This part joins the two hip drives of a walking-assist exoskeleton behind the wearer's waist. 400 a year.

Datum: midway between the hips, on their axis; x right, y forward, z up.

- Drives: flat faces at x = ±198. Four M4 threads in each, 21 and 32 from the axis, 12 either side of a line leaning 40 degrees back from vertical.
- It closes each drive's neck, an opening 45 wide that leans 27 degrees back and ends 89 from the axis.
- Inner disc, radius 59.5, over each drive's flat face and the part's end; its rim has a notch 42 wide for the part. One of its screw bosses, 9.5 across, stands on the line that leans 40 degrees, 42.5 from the axis. Under the disc an encoder board reaches 10 from the axis along that line.
- Cable bush, shank 14: y -43.9, z 64.1.
- Strap anchor on each inner face, two M4: (y, z) = (-19.9, 63.4) and (-41.1, 52.0).
- Battery pod behind, against y = -164: M4 screws at x ±22, z 65 and 117.
- Cable covers inside: M3 at x ±34, z 65.
- Room for the wearer and padding: at least 360 between the sides.
- Load: 40 N forward on one thigh and backward on the other, 298 below the axis.
- Sweat.

The opposed thigh forces twist the part's back, so stiffness in torsion decides it. I use one strip of 6061-T6, 6 thick and 40 high, with its middle 91 above the hip axis. The twist is 40 x (0.298 + 0.091) = 15.6 N m, and the shear 15,600 / (0.30 x 40 x 6²) = 36 MPa, well below yield. The straight back is 226 long, and the corners add as much twist as another 129: 15,600 x 355 / (26,000 x 0.30 x 40 x 6³) = 0.082 rad. So at full load the drives turn 4.7 degrees against each other. The brief sets no limit for that.

A hole in that run would raise the stress, so the pod's and covers' screws sit in lugs above and below the band. The corners have an outside radius of 85 and are waisted to 35 high.

Each end turns down, closes the neck and ends in a 40 wide tongue on the drive. Its four holes are countersunk, so the torque can't make the tongue slip on its screws.

The blank is laser-cut flat, its two corners are rolled, and the holes are drilled and tapped in a jig. Powder coat keeps sweat off. At 400 a year this needs no casting die.

CAD program (build123d, mm):

```python
"""Frame. Its origin is at the band's middle height, 91 above the brief's datum; x right, y forward, z up.
HIP_Z and FRAME_Z are heights above the lower edge of the thigh cuffs."""

import functools
import math
from bisect import bisect
from build123d import *

HIP_Z = 331  # hip axis above the cuffs' lower edge
HIP_RANGE = (-30, 110)  # back, forward
NECK_TURN = 207  # the neck's direction, from plumb over the front
CARRIER_TURN = 180 + sum(HIP_RANGE) / 2  # the tongue's direction, likewise: opposite the middle of the hip's range
NECK_R = 89
NECK_W = 45
TONGUE_W, TONGUE_TIP, TONGUE_HOLE, TONGUE_SCREWS = 40, 14, 4.5, [(x, y) for x in (21, 32) for y in (-12, 12)]
TONGUE_WINDOW = (18, 55, -5.5, 5.5, 5)  # the inner disc's screw boss passes through it
M4_CSK_D = 9
FRAME_X, FRAME_BACK_Y, FRAME_R, FRAME_T, FRAME_H, FRAME_WAIST, FRAME_Z = 198, -164, 85, 6, 40, 35, 422
FRAME_BROW = (-40, 437)  # the top edge turns down to the neck at a corner 8 behind the first value; the second isn't used
NECK_LOOM, LOOM_BUSH, LOOM_BUSH_PLAY = (77, 10), (12, 14, 16, 1), 0.3  # bore, shank, flange and its thickness: an XT30 plug passes
MOUNT_X, MOUNT_Z, MOUNT_EDGE, MOUNT_ROOT, CHANNEL_SCREW_X = 22, 26, 6, 4, 34  # lugs above and below the band take these screws
ANCHOR_SCREWS = [(65.5, -11), (65, 13)]  # along and across the neck


def sin(a):
    return math.sin(math.radians(a))


def cos(a):
    return math.cos(math.radians(a))


def tan(a):
    return math.tan(math.radians(a))


def blend(rows, x):
    """The row at x on curves that pass through the given rows and never overshoot them."""
    k = min(max(bisect([r[0] for r in rows], x) - 1, 0), len(rows) - 2)
    h = rows[k + 1][0] - rows[k][0]
    t, out = (x - rows[k][0]) / h, []
    for i in range(1, len(rows[0])):
        rate = [(b[i] - a[i]) / (b[0] - a[0]) for a, b in zip(rows, rows[1:])]
        slope = [rate[0], *(2 * p * q / (p + q) if p * q > 0 else 0 for p, q in zip(rate, rate[1:])), rate[-1]]
        out.append((1 + 2 * t) * (1 - t) ** 2 * rows[k][i] + t * (1 - t) ** 2 * h * slope[k] + t * t * (3 - 2 * t) * rows[k + 1][i] + t * t * (t - 1) * h * slope[k + 1])
    return out


def outline(corners):
    """A face from corners (x, y) or (x, y, radius)."""
    face = Face(Wire.make_polygon([c[:2] for c in corners]))
    for x, y, radius in (c for c in corners if len(c) > 2 and c[2]):
        face = face.fillet_2d(radius, [face.vertices().sort_by_distance((x, y, 0))[0]])
    return face if face.normal_at().Z > 0 else -face


def rectangle(x0, x1, y0, y1, radius=0):
    return [(x0, y0, radius), (x1, y0, radius), (x1, y1, radius), (x0, y1, radius)]


class Band:
    """A flat blank with rolled bends.

    steps: (straight run, bend angle, radius on the middle, skew of the bend line), and a last (run,).
    edges: a width, or rows (distance along the blank, one edge, the other edge).
    at: where the straight run number `base` begins; x runs along the blank, z through it."""

    def __init__(self, thick, steps, edges, at=Plane.XY, base=0, corners=(0, 0)):
        self.thick, self.base, self.corners = thick, base, corners
        self.runs, self.bends = [], []
        s, place, before = 0, Location(), 0
        for run, angle, radius, skew in [(*step, 0, 0, 0)[:4] for step in steps]:
            self.runs.append(dict(s0=s, s1=s + run, skew0=before, skew1=skew, place=place))
            s, before = s + run, skew
            if angle:
                inner = radius - thick / 2
                k = 0.38 if inner <= thick else 0.43 if inner <= 3 * thick else 0.5
                self.bends.append(dict(s0=s, wide=math.radians(abs(angle)) * (inner + k * thick), angle=angle, radius=radius, k=k, skew=skew, place=place))
                place, s = self.rolled(self.bends[-1], 1), s + self.bends[-1]["wide"] / cos(skew)
        self.length = s
        self.rows = edges(self) if callable(edges) else edges if isinstance(edges, list) else [(0, -edges / 2, edges / 2), (s, -edges / 2, edges / 2)]
        shift = at.location * (self.runs[base]["place"] * Pos(self.runs[base]["s0"], 0, 0)).inverse()
        for zone in self.runs + self.bends:
            zone["place"] = shift * zone["place"]

    def rolled(self, bend, share):
        """Where the blank lies after that share of a bend."""
        centre, skew = Pos(bend["s0"], 0, math.copysign(bend["radius"], bend["angle"])), bend["skew"]
        turn = Location((0, 0, 0), (sin(skew), -cos(skew), 0), bend["angle"] * share)
        return bend["place"] * centre * turn * centre.inverse() * Pos(-bend["wide"] * share * cos(skew), -bend["wide"] * share * sin(skew), 0)

    def across(self, s, skew=0):
        """Both edges of the blank on the line that crosses it at s."""
        ends = [Vector(s, 0)] * 2
        for _ in range(30 if skew else 1):
            ends = [Vector(s - y * tan(skew), y) for y in (blend(self.rows, end.X)[i] for i, end in enumerate(ends))]
        return ends

    def station(self, run, back=0):
        """The place on the blank's middle, that far before the end of a straight run."""
        return self.runs[run]["place"] * Pos(self.runs[run]["s1"] - back, 0, 0)

    def panel(self, k):
        """The flat face of a straight run, with round corners at the blank's ends."""
        run = self.runs[k]
        first, last = self.across(run["s0"], run["skew0"]), self.across(run["s1"], run["skew1"])
        sides = []
        for i in (0, 1):
            points = [first[i], *(self.across(first[i].X + (last[i].X - first[i].X) * j / 16)[i] for j in range(1, 16)), last[i]]
            straight = max(abs(p.Y - first[i].Y - (last[i].Y - first[i].Y) * j / 16) for j, p in enumerate(points)) < 0.02
            sides.append(Edge.make_line(first[i], last[i]) if straight else Edge.make_spline(points))
        face = Face(Wire([sides[0], Edge.make_line(*last), sides[1], Edge.make_line(*first)]))
        for radius, ends, here in zip(self.corners, (first, last), (k == 0, k == len(self.runs) - 1)):
            for end in ends if radius and here else ():
                face = face.fillet_2d(radius, [face.vertices().sort_by_distance(end)[0]])
        return face

    def cuts(self, bend):
        """Both edges on evenly spaced lines across a bend."""
        return [self.across(bend["s0"] + bend["wide"] / cos(bend["skew"]) * j / 24, bend["skew"]) for j in range(25)]

    def solid(self):
        half = Vector(0, 0, self.thick / 2)
        faces = [face for k, run in enumerate(self.runs) for face in (run["place"] * Solid.extrude(Pos(-half) * self.panel(k), half * 2)).faces()]
        for bend in self.bends:
            cuts, way = self.cuts(bend), math.copysign(1, bend["angle"])
            rings = [[(self.rolled(bend, j / 24) * Pos(p)).position for p in (a - half, b - half, b + half, a + half)] for j, (a, b) in enumerate(cuts)]
            if bend["skew"] or any(abs(a.Y - cuts[0][0].Y) + abs(b.Y - cuts[0][1].Y) > 1e-6 for a, b in cuts):
                rims = [Edge.make_spline(list(points), parameters=list(range(25))) for points in zip(*rings)]
                faces += [Face.make_surface_from_curves(rims[i - 1], rims[i]) for i in range(4)] + [Face(Wire.make_polygon(ring)) for ring in rings[::24]]
            else:
                axis = Axis((bend["s0"], 0, way * bend["radius"]), (0, -way, 0)).located(bend["place"])
                faces += Solid.revolve(Face(Wire.make_polygon(rings[0])), abs(bend["angle"]), axis).faces()
        middles = [face.center() for face in faces]
        return Solid(Shell([face for face, middle in zip(faces, middles) if sum((middle - other).length < 1e-3 for other in middles) == 1]))


def course(corners, plane=Plane.XY):
    """Steps and starting place of a band whose middle follows corners (x, y, radius) in a plane."""
    points = [Vector(c[0], c[1]) for c in corners]
    ways = [(b - a).normalized() for a, b in zip(points, points[1:])]
    turns = [math.degrees(math.atan2(a.cross(b).Z, a.dot(b))) for a, b in zip(ways, ways[1:])]
    cut = [0, *(c[2] * tan(abs(t) / 2) for c, t in zip(corners[1:], turns)), 0]
    runs = [(b - a).length - p - q for a, b, p, q in zip(points, points[1:], cut, cut[1:])]
    start = Plane(points[0], x_dir=ways[0], z_dir=ways[0].cross(Vector(0, 0, 1)))
    return [(run, -t, c[2]) for run, t, c in zip(runs, turns, corners[1:])] + [(runs[-1],)], Plane(plane.location * start.location)


def beside(turn, x, y):
    """A point of a drive's plane whose +x has that direction, as (forward, up) from the frame's origin."""
    return (x * sin(turn) + y * cos(turn), HIP_Z - FRAME_Z - x * cos(turn) + y * sin(turn))


CORNER_Y = FRAME_BACK_Y + FRAME_R
TONGUE_HOLES = [beside(CARRIER_TURN, *p) for p in TONGUE_SCREWS]  # countersunk, so that the torque can't make the tongue slip
ANCHOR_HOLES, LOOM_HOLE = [beside(NECK_TURN, *p) for p in ANCHOR_SCREWS], beside(NECK_TURN, *NECK_LOOM)
POD_MOUNT = [(x, z) for x in (-MOUNT_X, MOUNT_X) for z in (-MOUNT_Z, MOUNT_Z)]
CHANNEL_SCREWS = [(x, -MOUNT_Z) for x in (CHANNEL_SCREW_X, -CHANNEL_SCREW_X)]


def frame_drop():
    """The band's end: it turns down, closes the neck, and ends in a tongue inside the inner disc."""
    tongue = lambda x, s: beside(CARRIER_TURN, x, s * TONGUE_W / 2)
    neck = lambda x, s: beside(NECK_TURN, x, s * (NECK_W / 2 - 0.5))
    with BuildSketch(mode=Mode.PRIVATE) as drop:
        add(outline([(CORNER_Y + 2, FRAME_H / 2), (FRAME_BROW[0] - 8, FRAME_H / 2, 32), (*neck(NECK_R - 1, -1), 10), (*neck(57, -1), 2), (*tongue(57, -1), 2), (*tongue(TONGUE_TIP, -1), 5),
                     (*tongue(TONGUE_TIP, 1), 5), (*tongue(64, 1), 6), (*neck(NECK_R + 2, 1), 5), (CORNER_Y + 2, -FRAME_H / 2)]))
        add(outline([(*beside(CARRIER_TURN, x, y), r) for x, y, r in rectangle(*TONGUE_WINDOW)]), mode=Mode.SUBTRACT)
        with Locations(LOOM_HOLE):
            Circle((LOOM_BUSH[1] + LOOM_BUSH_PLAY) / 2, mode=Mode.SUBTRACT)
    return drop.sketch.face()


def frame_lugs():
    """On the band's back, as (x, up); the lower ones take a channel cover's screw as well."""
    lugs, root, tip = [], FRAME_H / 2, MOUNT_Z + MOUNT_EDGE
    for x, z in POD_MOUNT:
        near, far = MOUNT_X - MOUNT_EDGE, (CHANNEL_SCREW_X if z < 0 else MOUNT_X) + MOUNT_EDGE
        corners = [(near - MOUNT_ROOT - 1, 0, 0), (near - MOUNT_ROOT - 1, root, 0), (near, root, MOUNT_ROOT), (near, tip, 5),
                   (far, tip, 5), (far, root, MOUNT_ROOT), (far + MOUNT_ROOT + 1, root, 0), (far + MOUNT_ROOT + 1, 0, 0)]
        lugs.append(outline([(math.copysign(u, x), math.copysign(v, z), r) for u, v, r in corners]))
    return lugs


@functools.cache
def frame_band():
    x, y, radius = FRAME_X - FRAME_T / 2, FRAME_BACK_Y + FRAME_T / 2, FRAME_R - FRAME_T / 2
    steps, at = course([(x, CORNER_Y + 2), (x, y, radius), (-x, y, radius), (-x, CORNER_Y + 2)])
    waisted = lambda band: [(s, -h / 2, h / 2) for s, h in [(0, FRAME_H), *[(b["s0"] + b["wide"] * t, h) for b in band.bends for t, h in ((0, FRAME_H), (0.5, FRAME_WAIST), (1, FRAME_H))], (band.length, FRAME_H)]]
    return Band(FRAME_T, steps, waisted, at)


def at(bases, z, points=((0, 0),), turn=Location()):
    return [base * Pos(x, y, z) * turn for base in bases for x, y in points]


with BuildPart() as frame:
    add(frame_band().solid())
    for x in (-FRAME_X, FRAME_X - FRAME_T):
        with BuildSketch(Plane.YZ.offset(x)):
            add(frame_drop())
            with Locations(*ANCHOR_HOLES):
                Circle(2, mode=Mode.SUBTRACT)
        extrude(amount=FRAME_T)
    for side in (-1, 1):
        with Locations(*[Plane((side * (FRAME_X - FRAME_T), y, z), z_dir=(-side, 0, 0)) for y, z in TONGUE_HOLES]):
            CounterSinkHole(TONGUE_HOLE / 2, M4_CSK_D / 2, FRAME_T + 1, 90)
    with BuildSketch(Plane.XZ.offset(-FRAME_BACK_Y)):
        add(frame_lugs())
        for d, places in ((TONGUE_HOLE, POD_MOUNT), (3, CHANNEL_SCREWS)):
            with Locations(*places):
                Circle(d / 2, mode=Mode.SUBTRACT)
    extrude(amount=-FRAME_T)

result = frame.part
```
